We need 60,000 a year of the lower half of a greased gearbox that turns a cleaning pad with up to 1.8 N m. With x/y from the output axis and z from the glass, it holds an 8 x 16 x 5 mm bearing at z 21, a 4 mm gear pin at 15.3/−23.5 from z 23.5, and a 4 mm dowel at −10/27.3 from z 38.1; the motor lies along x at y −43.3, z 38.5, with its face at x −3.5, a 10 mm pilot and two M2.5 screws 17 mm apart in z, and its worm ends in a 3 x 7 x 3 mm bearing at x 28.5 that thrusts with 24 N. Inside turn a gear of 47.5 mm from z 26.7 and a worm wheel of 33.6 mm from z 36.5, whose 11.9 mm pinion reaches down to z 26.5 and drives the gear; the cover closes it at z 43.1 and has a fork in front of the worm's bearing, and the robot's base offers a 20.2 mm hole, round it on the floor at z 21.9 a 2 mm foam ring, 21 to 32 mm across, which the case presses to 1.4 mm to seal in the pad's suction, and three screw feet at z 28.5, at 17.5/25, −26.4/−15.3 and 34.6/−16.2.

Gear centres decide this part: 28 mm between output and pin has to stay true under load and warmth. I mould it in nylon with 30 % glass, with walls of 1.5 mm that follow the gears, then cut the seats for bearing, pin and dowel in one holding. Moulding alone would leave draft and shrinkage in them.

The motor's pilot and the worm bearing's seat lie across the mould's opening. One slide forms both, so they share an axis. The motor screws to an upright strip 2.2 mm thick. A shoulder behind the small bearing takes the thrust away from the motor, and a slot backs the cover's fork, which takes the other direction.

Under the output bearing I leave 0.3 mm, so that the bearings aren't clamped between the halves. A 19.9 mm spigot centres the case in the base, and three bosses carry the screws down to the feet.

CAD program (build123d, mm):

```python
"""Gear case."""

import functools
from math import atan, cos, degrees, hypot, radians, sin, tan
from build123d import *

THIN = 1.5
DRAFT = 0.7
CLEAR = 3.2
BOSS = 5.8
WORM_M = 0.6
WORM_D = 7.2
WHEEL_TEETH = 54
SPUR_M = 0.8
PINION_TEETH = 12
GEAR_TEETH = 58
CENTRES, IDLER_ANGLE = SPUR_M * (PINION_TEETH + GEAR_TEETH) / 2, -57
IDLER = (CENTRES * cos(radians(IDLER_ANGLE)), CENTRES * sin(radians(IDLER_ANGLE)))
WORM_Y, WORM_Z, MOTOR_X = IDLER[1] - (WORM_D + WORM_M * WHEEL_TEETH) / 2, 38.5, -3.5
PINION_Z = 26.5
PIN_D = 4
PIN_Z = 23.5
BEARING_D = 16
BEARING_W = 5
LOWER_Z = 21
END_PLAY = 0.3
BEARING_SEAT, PIN_SEAT = BEARING_D + 0.02, PIN_D + 0.02  # both slip in and lie between shoulders; suction bears on the cover's
DOWEL_Z = 38.1
DOWEL_AT = (-10, 27.3)
TIP_D = 7
TIP_W = 3
TIP_X = 28.5
TIP_SEAT, TIP_RELIEF, TIP_END, FORK_T, FORK_PLAY = TIP_D + 0.02, 5.6, 33.5, 1.3, 0.1
CASE_Z, CASE_TOP, CASE_R, IDLER_R, WELL_R, SHELF_Z, SPIGOT_D, SPIGOT_Z = 23.3, 43.1, 24.8, 17.5, 7.5, 32.6, 20, 19.8
TROUGH_W, TROUGH_END, STRIP_W, STRIP_H, STRIP_T = 9.4, 25.4, 15, 24, 2.2
CASE_SCREWS = [(17.5, 25), (-26.4, -15.3), (34.6, -16.2)]
CASE_FOOT_Z = 28.5
MOTOR_BOSS = 10
MOTOR_SCREW = 8.5


def peg(x, y, root, tip, d, draft=DRAFT):
    """A drafted boss or core pin along z, d across at its tip."""
    way = 1 if tip > root else -1
    return Solid.make_cone(d / 2 + abs(tip - root) * tan(radians(draft)), d / 2, abs(tip - root), Plane((x, y, root), z_dir=(0, 0, way)))


def rib(x, y, root, tip, long, thick, turn=0, draft=DRAFT):
    """A drafted bar along z, long x thick at its tip."""
    more = 2 * abs(tip - root) * tan(radians(draft))
    ends = [Wire.make_rect(long + m, thick + m, Plane.XY.offset(z)) for z, m in ((root, more), (tip, 0))]
    return Solid.make_loft(ends, ruled=True).rotate(Axis.Z, turn).translate((x, y, 0))


def section(points):
    """A face in the XZ plane through (x, z) or (x, z, corner radius)."""
    face = Face(Wire.make_polygon([(p[0], 0, p[1]) for p in points]))
    for x, z, radius in (p for p in points if len(p) > 2):
        face = face.fillet_2d(radius, [face.vertices().sort_by_distance((x, 0, z))[0]])
    return face


def turned(points):
    return Solid.revolve(section(points), 360, Axis.Z)


def lean(height, draft=DRAFT):
    return height * tan(radians(draft))


def case_body(grow):
    """The room for the gears and the worm, with a wall of grow round it."""
    top, floor, shelf = CASE_TOP + (0 if grow >= 1 else 1), CASE_Z + THIN - grow, SHELF_Z + THIN - 0.1 - grow * (THIN - 0.1) / THIN
    start, end = MOTOR_X + STRIP_T - grow * 0.7, TROUGH_END + grow
    size = lambda r, z: 2 * (r + grow - lean(CASE_TOP - z))
    with BuildPart() as body:
        add([peg(0, 0, top, floor, size(CASE_R, floor)), peg(*IDLER, top, floor, size(WELL_R, floor)), peg(*IDLER, top, shelf, size(IDLER_R, shelf))])
        add(rib((start + end) / 2, WORM_Y, top, shelf, end - start, TROUGH_W + 2 * grow))
        add(rib(end - 4, WORM_Y + TROUGH_W / 2, top, shelf, 8, 4))
    return body.part


def motor_holes():
    """The motor's pilot of 10 and its two M2.5 screws, 17 apart."""
    holes = [(0, MOTOR_BOSS + 0.1, STRIP_T + 0.2), (-MOTOR_SCREW, 2.8, STRIP_T + 0.2), (MOTOR_SCREW, 2.8, STRIP_T + 0.2)]
    return [Solid.make_cylinder(d / 2, deep + 1, Plane((MOTOR_X - 1, WORM_Y, WORM_Z + dz), z_dir=(1, 0, 0))) for dz, d, deep in holes]


def tip_seat():
    """The seat of the worm's bearing and the way in to it, on one core with the motor's pilot."""
    mouth, shoulder, r = TIP_X + 2 * FORK_PLAY, TIP_X + TIP_W, TIP_SEAT / 2
    steps = [(0, MOTOR_X), (r + 0.4, MOTOR_X), (r + 0.3, mouth), (r, mouth + 0.3), (r, shoulder), (TIP_RELIEF / 2, shoulder), (TIP_RELIEF / 2, shoulder + 0.6), (0, shoulder + 0.6)]
    return Plane((0, WORM_Y, WORM_Z), x_dir=(0, 0, -1), z_dir=(1, 0, 0)).location * turned(steps)


def pin_seat(x, y, floor, mouth, stock):
    """A seat for the gear pin or the dowel, with its lead-in; it is milled to size in one holding with the bearing's seat."""
    way, r = (1 if mouth > floor else -1), PIN_SEAT / 2
    return turned([(0, floor), (r - stock, floor), (r - stock, mouth - way * (0.3 + stock)), (r + 0.4, mouth + way * 0.1), (0, mouth + way * 0.1)]).translate((x, y, 0))


def bearing_seat(shoulder, mouth, stock):
    """A seat for the outer ring of a 688, with its lead-in; stock is left on its wall for boring."""
    way, r = (1 if mouth > shoulder else -1), BEARING_SEAT / 2
    return turned([(0, shoulder), (r - stock, shoulder), (r - stock, mouth - way * (0.4 + stock)), (r + 0.5, mouth + way * 0.1), (0, mouth + way * 0.1)])


@functools.cache
def gear_case(stock):
    with BuildPart() as case:
        add(case_body(THIN))
        for tip in (WORM_Z - STRIP_H / 2, WORM_Z + STRIP_H / 2):  # the strip that the motor is screwed to
            add(rib(MOTOR_X, WORM_Y, CASE_TOP, tip, 2 * (STRIP_T - lean(abs(CASE_TOP - tip))), STRIP_W - 2 * lean(abs(CASE_TOP - tip)))
                & Solid.make_box(10, 100, 100, Plane((MOTOR_X, -100, 0))))
        for x, y in CASE_SCREWS:
            cx, cy = IDLER if hypot(x - IDLER[0], y - IDLER[1]) < CASE_R else (0, 0)
            way = degrees(atan((y - cy) / (x - cx)))
            step = 3.3 / hypot(x - cx, y - cy)
            add([peg(x, y, CASE_TOP, CASE_FOOT_Z, BOSS), rib(x + (cx - x) * step, y + (cy - y) * step, CASE_TOP, SHELF_Z + 0.4 if cx else CASE_FOOT_Z + 1, 4, 2.2, way)])
        x, y = DOWEL_AT
        add([peg(x, y, CASE_TOP, DOWEL_Z - THIN, PIN_D + 3), rib(0.92 * x, 0.92 * y, CASE_TOP, DOWEL_Z - THIN + 0.3, 3, PIN_D + 2, degrees(atan(y / x)))])
        add([rib(TIP_X - 1.5, WORM_Y, CASE_TOP, SHELF_Z, 6, TROUGH_W + 2 * THIN), rib(TIP_END - 2.5, WORM_Y, CASE_TOP, SHELF_Z + 1, 5, TIP_D + 2 * THIN)])
        add(case_body(0), mode=Mode.SUBTRACT)
        add([tip_seat(), rib(TIP_X - FORK_T / 2, WORM_Y, CASE_TOP + 1, SHELF_Z + THIN - 0.1, FORK_T + 3 * FORK_PLAY, TROUGH_W)], mode=Mode.SUBTRACT)  # the slot backs the cover's fork
        add([peg(0, 0, CASE_Z + 0.5, SPIGOT_Z, SPIGOT_D - 0.08), peg(0, 0, CASE_Z + 0.5, LOWER_Z + BEARING_W, BEARING_D + 3.4)])
        add([peg(*IDLER, CASE_Z + 0.5, PIN_Z - 1.2, PIN_D + 3), peg(*IDLER, CASE_Z + 0.5, PINION_Z - 0.3, PIN_D + 3)])
        add(bearing_seat(LOWER_Z - END_PLAY, LOWER_Z + BEARING_W, stock), mode=Mode.SUBTRACT)
        add(peg(0, 0, LOWER_Z + 1, SPIGOT_Z - 1, BEARING_D - 3), mode=Mode.SUBTRACT)
        add([pin_seat(*IDLER, PIN_Z, PINION_Z - 0.3, stock), pin_seat(*DOWEL_AT, DOWEL_Z, CASE_TOP, stock)], mode=Mode.SUBTRACT)
        middle = (CASE_FOOT_Z + CASE_TOP) / 2
        add([peg(x, y, end, middle, CLEAR - 0.1, 0.5) for x, y in CASE_SCREWS for end in (CASE_FOOT_Z - 1, CASE_TOP + 1)], mode=Mode.SUBTRACT)
        add(motor_holes(), mode=Mode.SUBTRACT)
    return case.part


result = gear_case(0)
```
